Two battery packs, each 135 x 47 x 24 mm and 0.4 kg, ride between two cross members of a robot, and their holder is also a link of the frame. The cross members' facing walls are 85 mm apart, with a 6 mm spacer on each. From their top face, each joint has an M4 bolt 31 mm down on the centre line and a 4 mm pin 20 mm to either side; bolt ends stand up to 6 mm into the holder. A threaded M3 hole lies in each cross member's top, 52.5 mm from the holder's middle, and the tie to it must take 130 N. Tyres swing to within 80 mm of the centre line, and nothing may hang more than 47 mm below the top face. Packs go in from above and may stand 25 mm proud. The robot works on dry, dusty ground, and 3,000 holders are needed a year.

Since the holder carries frame loads, I make it a folded box of 2 mm aluminium 5052-H32, punched as a cross and anodised. Its corners stay open, so there is nothing to weld.

The spacers leave 73 mm outside and 69 mm inside. Two packs side by side would need 94 mm, so they lie one on the other. That leaves 11 mm on each side of a pack, enough for the bolt ends. The inside is 140 mm long, 5 mm more than a pack. The stack is 48 mm high and stands 9 mm above the 41 mm walls.

A 12 mm strap is bent out of the top of each side wall and reaches over the spacer to the M3 thread. Its hole is 4 mm, because two bends and the spacer scatter its place. The screw therefore holds the 130 N by friction.

The floor has a grid of 4 mm holes, through which the packs must be tied down, by the rows 25 mm to either side of the middle. A loose pack would slide the 5 mm to a bolt end, which could chafe through its sleeve and short its cells.

The part in FreeCAD (millimetres):

```python
"""Battery box. The underside of its floor is at z = 0 and the cross members' top face at z = 41; x runs from one cross member to the other.

A channel is a cross member, its web the top of it, and a pad is a spacer."""

import math

import FreeCAD as App
import Part
from FreeCAD import Vector

SHEET = 2
BEND_R = 2  # inside
GRID = 10
GRID_HOLE = 4
CORNER_R = 10
AXLE_PITCH = 155
CHANNEL_L = 70
WALL_ROWS = (11, 21, 31)  # below the top, in channels and boxes alike
TAB_R = 5
TAB_X = 25
PIVOT_DROP = WALL_ROWS[-1]
PAD_T = 6
STOP_Y = 20  # two pins locate each frame joint
JOINT_COLUMNS = (-STOP_Y, 0, STOP_Y)  # pin, bolt and pin, in the lowest row
JOINT_HOLE = 4.2
STRAP_W = 12  # ties the top of each frame joint
STRAP_HOLE = GRID_HOLE  # wide, as two bends and the pad lie between it and its nut
STRAP_END = 6  # past its screw
STRAP_RELIEF = (2, 4)  # wide, deep
BOX_L = AXLE_PITCH - CHANNEL_L - 2 * PAD_T
BOX_W = 144  # takes two 7.2 V sub-C packs of 135 x 47 x 24, one on the other
BOX_H = 41
BOX_FLOOR_HOLES = (6, 13)
BOX_END_HOLES = 5
BOX_COLUMNS = (-60, -40, -20, 0, 20, 40, 60)
BOX_EXTRA_HOLE = (30, 16)  # across, below the top
BOX_GAP = 0.3  # each wall stops this short of its neighbour's inner face
BOX_RELIEF = 0.5  # the corner relief reaches this far past each bend
BEND_OUT = BEND_R + SHEET
STRAP_X = BOX_L / 2 + PAD_T + CHANNEL_L / 2 - TAB_X  # its screw, from the box's middle
BOTH = (-1, 1)
X = Vector(1, 0, 0)
Z = Vector(0, 0, 1)
TOL = 0.01


def grid_line(count):
    return [(k - (count - 1) / 2) * GRID for k in range(count)]


def wall_holes(columns):
    """The holes of a wall that takes a frame joint, each as across, below the top and diameter."""
    return [(y, row, JOINT_HOLE if row == PIVOT_DROP and y in JOINT_COLUMNS else GRID_HOLE) for y in columns for row in WALL_ROWS]


BOX_SIDE_HOLES = wall_holes(BOX_COLUMNS) + [(j * BOX_EXTRA_HOLE[0], BOX_EXTRA_HOLE[1], GRID_HOLE) for j in BOTH]


def box_walls(span, width, holes):
    """Two opposite walls of the battery box with their bends, `span` apart along x; `width` is the box the other way."""
    bend_top = BEND_OUT + BOX_RELIEF
    length = width - 2 * bend_top
    walls = Part.makeBox(span, length, bend_top, Vector(-span / 2, -length / 2, 0))
    walls = walls.cut(Part.makeBox(span - 2 * SHEET, length, bend_top, Vector(SHEET - span / 2, -length / 2, SHEET)))
    for z, radius in ((0, BEND_OUT), (SHEET, BEND_R)):
        bends = [e for e in walls.Edges if abs(e.CenterOfMass.z - z) < TOL and abs(e.CenterOfMass.x) > 1]
        walls = walls.makeFillet(radius, bends)

    wall_w = width - 2 * (SHEET + BOX_GAP)
    panels = []
    for x in (-span / 2, span / 2 - SHEET):
        wall = Part.makeBox(SHEET, wall_w, BOX_H - bend_top, Vector(x, -wall_w / 2, bend_top))
        corners = [e for e in wall.Edges if e.CenterOfMass.z > BOX_H - TOL and abs(e.CenterOfMass.y) > 1]
        panels.append(wall.makeFillet(CORNER_R, corners))
    walls = walls.multiFuse(panels)
    drills = [Part.makeCylinder(d / 2, span, Vector(-span / 2, across, BOX_H - row), X) for across, row, d in holes]
    return walls.cut(drills).removeSplitter()


def box_strap():
    """Bent out of the top of a side wall, it reaches over the pad and lies on the channel's web."""
    y = -STRAP_W / 2
    end = STRAP_X + STRAP_END
    top = BOX_H + SHEET
    bend_x = BOX_L / 2 + BEND_R  # the bend's axis
    bend_z = BOX_H - BEND_R
    c = math.sqrt(0.5)

    outer = [Vector(bend_x - BEND_OUT, y, bend_z), Vector(bend_x - BEND_OUT * c, y, bend_z + BEND_OUT * c), Vector(bend_x, y, top)]
    inner = [Vector(bend_x, y, BOX_H), Vector(bend_x - BEND_R * c, y, bend_z + BEND_R * c), Vector(bend_x - BEND_R, y, bend_z)]
    tip_top = Vector(end, y, top)
    tip_bottom = Vector(end, y, BOX_H)
    profile = Part.Wire([
        Part.Arc(*outer).toShape(),
        Part.LineSegment(outer[-1], tip_top).toShape(),
        Part.LineSegment(tip_top, tip_bottom).toShape(),
        Part.LineSegment(tip_bottom, inner[0]).toShape(),
        Part.Arc(*inner).toShape(),
        Part.LineSegment(inner[-1], outer[0]).toShape(),
    ])
    strap = Part.Face(profile).extrude(Vector(0, STRAP_W, 0))
    corners = [e for e in strap.Edges if e.CenterOfMass.x > end - TOL and abs(e.CenterOfMass.z - BOX_H - SHEET / 2) < TOL]
    strap = strap.makeFillet(TAB_R, corners)
    return strap.cut(Part.makeCylinder(STRAP_HOLE / 2, SHEET, Vector(STRAP_X, 0, BOX_H)))


box = box_walls(BOX_L, BOX_W, BOX_SIDE_HOLES)

relief_w, relief_h = STRAP_RELIEF
relief_z = BOX_H - relief_h + relief_w / 2  # centre of its round end
reliefs = [Part.makeBox(BOX_L, STRAP_W, 2 * BEND_R, Vector(-BOX_L / 2, -STRAP_W / 2, BOX_H - BEND_R))]
for j in BOTH:
    relief_y = j * (STRAP_W + relief_w) / 2
    reliefs.append(Part.makeBox(BOX_L, relief_w, relief_h, Vector(-BOX_L / 2, relief_y - relief_w / 2, relief_z)))
    reliefs.append(Part.makeCylinder(relief_w / 2, BOX_L, Vector(-BOX_L / 2, relief_y, relief_z), X))
box = box.cut(reliefs)

strap = box_strap()
ends = box_walls(BOX_W, BOX_L, [(x, row, GRID_HOLE) for x in grid_line(BOX_END_HOLES) for row in WALL_ROWS])
box = box.multiFuse([strap, strap.rotated(Vector(0, 0, 0), Z, 180), ends.rotated(Vector(0, 0, 0), Z, 90)]).removeSplitter()

columns, rows = BOX_FLOOR_HOLES
box = box.cut([Part.makeCylinder(GRID_HOLE / 2, SHEET, Vector(x, y, 0)) for x in grid_line(columns) for y in grid_line(rows)])

result = box.removeSplitter()
Part.show(result)
```
